A small toy drone needs 300,000 of these a year to close its hub from above, to clamp its warm circuit board, and to hold down four motors that each pull up with 0.13 N at full thrust and take the knocks of falls. Heights are from the feet: the hub's deck lies at z = 20 mm, with flats 17.4 mm from the centre and arms out to 8.1 mm round cups at x, y = ±22 mm, where 6 mm motor cans end at 24.5 mm with a 2.2 mm nose, and propeller hubs start at 26.1 mm. The board's top is at 16.1 mm, and 1.4 mm thread-forming screws stand 4 mm above it on the diagonals, 20.5 mm from the centre; a lens with a 3.8 mm stem and a 5 mm shoulder must stand in the middle, its shoulder at 26.1 mm.

One ABS moulding does all three jobs: a roof over the hub, with four arms that end in motor caps. Walls are 0.9 mm.

The screws must pull the cover down on the board and on nothing else. So four bosses reach down to the board at 16.1 mm, while the skirt stops 0.15 mm above the deck and the cap roofs 0.15 mm above the cans. In each cap, three crush ribs on a 5.92 mm circle grip the 6 mm can and hold the cover on until the screws are in. The caps end at 25.6 mm, 0.5 mm under the propeller hubs.

A low crown, 30 mm across, lifts the middle to the lens. Its boss guides the stem over 2.2 mm in a 3.9 mm hole. Slots 1 mm wide let the board's heat out. The windows in the caps run up through the edge of the roof, so a straight-opening mould forms them. Radii of 0.45 mm ease the corners between the walls.

The part in build123d (millimetres):

```python
"""Hub cover."""

import functools
import math
from build123d import *

WALL = 0.9
DRAFT = 1
AXES = (0, 90, 180, 270)
POST_D = 3.1
DECK_Z = 20  # top of the hub and its motor cups; the cover stops just above it
MOTOR_XY = 22
MOTOR_R = MOTOR_XY * math.sqrt(2)
MOTOR_D = 6
MOTOR_Z = 24.5  # front face of the can
MOTOR_NOSE_D = 2.2
CUP_D = 8.1
CRUSH_D = MOTOR_D - 0.08
CAP_CRUSH_L = 3
CAP_Z = 25.6
CAP_BORE = MOTOR_D + 0.2  # at the roof
CAP_WINDOW_W, CAP_WINDOW_Z = 2.6, 23.1
HUB_FLAT, HUB_CORNER = 17.4, 8
HUB_BLEND = 2.5
ARM_TIP = (29.5, 2.9)  # along and across the diagonal
HUB_Z = 14.1
HUB_WALL = 1.2  # of the hub's floor, on which the board lies
HUB_SCREW_R = 20.5
COVER_Z = 23.8
COVER_PLAY = 0.15  # over the deck and the cans, so that the bosses always clamp the board
COVER_BLEND, BOSS_BLEND = WALL / 2, 0.3  # in the corners between its walls, and at the roots of its screw bosses
CROWN_D, CROWN_Z = 30, 26.2
VENT_RADII, VENT_W, VENT_ARC = (5.8, 8, 10.2, 12.4), 1, 46
RAY_RADII = (5.2, 13.6)
GILL_RADII, GILL_L = (17.4, 23.2, 25.2), (5, 3.8, 3)
LENS_D = 5
LENS_SEAT_Z = CROWN_Z - 0.1  # its shoulder stands on the cover, which takes a push on it
STEM_D = 3.8
STEM_PLAY = 0.1
LENS_BOSS_L = 2.2
BOARD_T = 0.8
BOARD_Z = HUB_Z + HUB_WALL
SCREW_D = 1.4
PILOT_D = 1.1
PILOT_L = 5.5
ON_FLOOR = (Align.CENTER, Align.CENTER, Align.MIN)
BOARD_TOP = BOARD_Z + BOARD_T
COVER_EDGE_Z = DECK_Z + COVER_PLAY


def turned(x, y, angle):
    return tuple(Vector(x, y).rotate(Axis.Z, angle))[:2]


def taper(d, z0, z1, angle=DRAFT):
    """A round boss or core pin, d across at z0 and narrowing towards z1."""
    tip = d / 2 - abs(z1 - z0) * math.tan(math.radians(angle))
    with BuildPart() as pin:
        with BuildSketch(Plane.XZ):
            Polygon((0, z0), (d / 2, z0), (tip, z1), (0, z1), align=None)
        revolve(axis=Axis.Z)
    return pin.part


def pilot(z0):
    """The cored hole for a screw that comes from below, with its lead-in."""
    return taper(PILOT_D, z0, z0 + PILOT_L, 0.5) + taper(SCREW_D + 0.1, z0, z0 + 0.3, 40)


def hub_outline(inset=0, more=0):
    """Hub and arms in plan, less inset all round and more at the flats."""
    tip = turned(ARM_TIP[0], -ARM_TIP[1], 45)
    corner = (HUB_FLAT - more, HUB_CORNER - more * (tip[1] - HUB_CORNER) / (tip[0] - HUB_FLAT))
    quarter = [corner, tip, tip[::-1], corner[::-1]]
    with BuildSketch() as plan:
        Polygon(*[turned(*point, angle) for angle in AXES for point in quarter], align=None)
        if inset:
            offset(amount=-inset, kind=Kind.INTERSECTION)
        fillet(plan.vertices().sort_by_distance((0, 0, 0))[:8], HUB_BLEND + inset)
    return plan.sketch


def hub_room(flat_wall, z0, z1):
    """The hollow of hub and arms, widest at the deck; the motor caps stand in its ends."""
    plan, cup = hub_outline(WALL, flat_wall - WALL), taper(CUP_D + 0.1, z1 + math.copysign(1, z1 - z0), z0 - math.copysign(1, z1 - z0), 0.6)
    with BuildPart() as room:
        extrude(Plane(origin=(0, 0, z0), z_dir=(0, 0, z1 - z0), x_dir=(1, 0, 0)) * plan, amount=abs(z1 - z0), taper=DRAFT)
        with PolarLocations(MOTOR_R, 4, 45):
            add(cup, mode=Mode.SUBTRACT)
    return room.part


def crush_rib(z0, length, lead_in):
    """On +X of a motor's can, from z0 up, or down if length is negative; its end slopes away."""
    way = math.copysign(1, length)
    with BuildPart() as rib:
        with BuildSketch(Plane.XY.offset(z0)):
            Polygon((CRUSH_D / 2, 0), (CRUSH_D / 2 + 0.3, -0.3), (CRUSH_D / 2 + 0.3, 0.3), align=None)
        extrude(amount=abs(length), dir=(0, 0, way))
        extrude(rib.faces().sort_by(Axis.Z, reverse=way > 0)[0], amount=lead_in, dir=(0.3 / lead_in, 0, way))
    return rib.part


def windows(width, z0, z1, radii, first):
    """Three windows round a motor, open towards z1, with round corners at z0."""
    with BuildPart() as cutters:
        with BuildSketch(Plane.YZ.offset(radii[0])) as window:
            Polygon((-width / 2, z0), (width / 2, z0), (width / 2 + 0.2, z1), (-width / 2 - 0.2, z1), align=None)
            fillet(window.vertices().group_by(Axis.Y)[0 if z0 < z1 else -1], 0.8)
        extrude(amount=radii[1] - radii[0], dir=(1, 0, 0))
    return [cutters.part.rotate(Axis.Z, first + 120 * k) for k in range(3)]


def crown(depth):
    """The low dome on the cover, less depth."""
    rise = CROWN_Z - COVER_Z
    radius = (CROWN_D**2 / 4 + rise**2) / (2 * rise)
    with BuildPart() as dome:
        with Locations((0, 0, CROWN_Z - radius)):
            Sphere(radius - depth)
        split(bisect_by=Plane.XY.offset(COVER_Z - depth - 0.05))
    return dome.part


def cap_room():
    """The hollow of a motor cap about its own axis, with the hole for the shaft. Its crush ribs hold cover and board on until the screws are in."""
    roof = MOTOR_Z + COVER_PLAY
    rib = crush_rib(roof, -CAP_CRUSH_L, 1)
    with BuildPart() as room:
        with BuildSketch(Plane.XZ) as side:
            Polygon((0, COVER_EDGE_Z), (CAP_BORE / 2 + 0.2, COVER_EDGE_Z), (CAP_BORE / 2 + 0.04, COVER_EDGE_Z + 0.4), (CAP_BORE / 2, roof), (MOTOR_NOSE_D / 2 + 0.3, roof),
                    (MOTOR_NOSE_D / 2 + 0.25, CAP_Z), (0, CAP_Z), align=None)
            fillet(side.vertices().group_by(Axis.Y)[-2].sort_by(Axis.X)[-1], COVER_BLEND)
        revolve(axis=Axis.Z)
        with PolarLocations(0, 3, 60):
            add(rib, mode=Mode.SUBTRACT)
    return room.part


def cap_windows():
    return windows(CAP_WINDOW_W, CAP_WINDOW_Z, CAP_Z + 0.5, (MOTOR_D / 2 - 0.7, CUP_D / 2 + 0.05), 0)


def cover_room():
    """The hollow of the cover, rounded where roof, skirt and motor caps meet."""
    hollow, dome = hub_room(WALL, COVER_EDGE_Z, COVER_Z - WALL), crown(WALL)
    with BuildPart() as room:
        add(hollow)
        upright = room.edges().filter_by_position(Axis.Z, COVER_EDGE_Z + WALL, COVER_Z - 2 * WALL)
        fillet(upright.sort_by_distance((0, 0, 0))[-8:], COVER_BLEND + 0.1)
        fillet(room.edges().group_by(Axis.Z)[-1], COVER_BLEND)
        add(dome)
    return room.part


@functools.cache
def make_hub_cover():
    plan, dome, room, motor_room, cutters = hub_outline(), crown(0), cover_room(), cap_room(), cap_windows()
    boss = taper(POST_D + 0.1, COVER_Z - WALL / 2, BOARD_TOP) - pilot(BOARD_TOP)
    lens_boss = taper(STEM_D + 2 * WALL + 0.2, CROWN_Z - WALL / 2, LENS_SEAT_Z - LENS_BOSS_L)
    with BuildPart() as cap:
        add(taper(CUP_D, COVER_EDGE_Z, CAP_Z, 0.6))
        fillet(cap.edges().group_by(Axis.Z)[-1], 0.8)
    with BuildPart() as cover:
        extrude(Plane.XY.offset(COVER_EDGE_Z) * plan, amount=COVER_Z - COVER_EDGE_Z)
        draft(cover.faces().sort_by(Axis.Z)[1:-1], Plane.XY.offset(COVER_EDGE_Z), DRAFT)
        fillet(cover.edges().group_by(Axis.Z)[-1], 0.7)
        add(dome)
        with PolarLocations(MOTOR_R, 4, 45):
            add(cap.part)
        fillet(cover.edges(Select.NEW).filter_by_position(Axis.Z, COVER_EDGE_Z + WALL, CAP_Z), COVER_BLEND)
        add(room, mode=Mode.SUBTRACT)
        add(lens_boss)
        with PolarLocations(MOTOR_R, 4, 45):
            for cutter in (motor_room, *cutters):
                add(cutter, mode=Mode.SUBTRACT)
        with Locations((0, 0, LENS_SEAT_Z)):
            Cylinder(LENS_D / 2 + 0.1, 1, align=ON_FLOOR, mode=Mode.SUBTRACT)
        with BuildSketch(Plane.XY.offset(COVER_Z - 2 * WALL)):
            Circle((STEM_D + STEM_PLAY) / 2)
            for radius in VENT_RADII:
                for angle in AXES:
                    SlotArc(Edge.make_circle(radius, start_angle=angle - VENT_ARC / 2, end_angle=angle + VENT_ARC / 2), VENT_W)
            with PolarLocations(sum(RAY_RADII) / 2, 4, 45):
                SlotOverall(RAY_RADII[1] - RAY_RADII[0], VENT_W)
            for radius, length in zip(GILL_RADII, GILL_L):
                with PolarLocations(radius, 4, 45):
                    SlotOverall(length, VENT_W, rotation=90)
        extrude(amount=CROWN_Z, mode=Mode.SUBTRACT)
        with PolarLocations(HUB_SCREW_R, 4, 45):
            add(boss)
        fillet(cover.edges(Select.NEW), BOSS_BLEND)
    return cover.part


result = make_hub_cover()
```
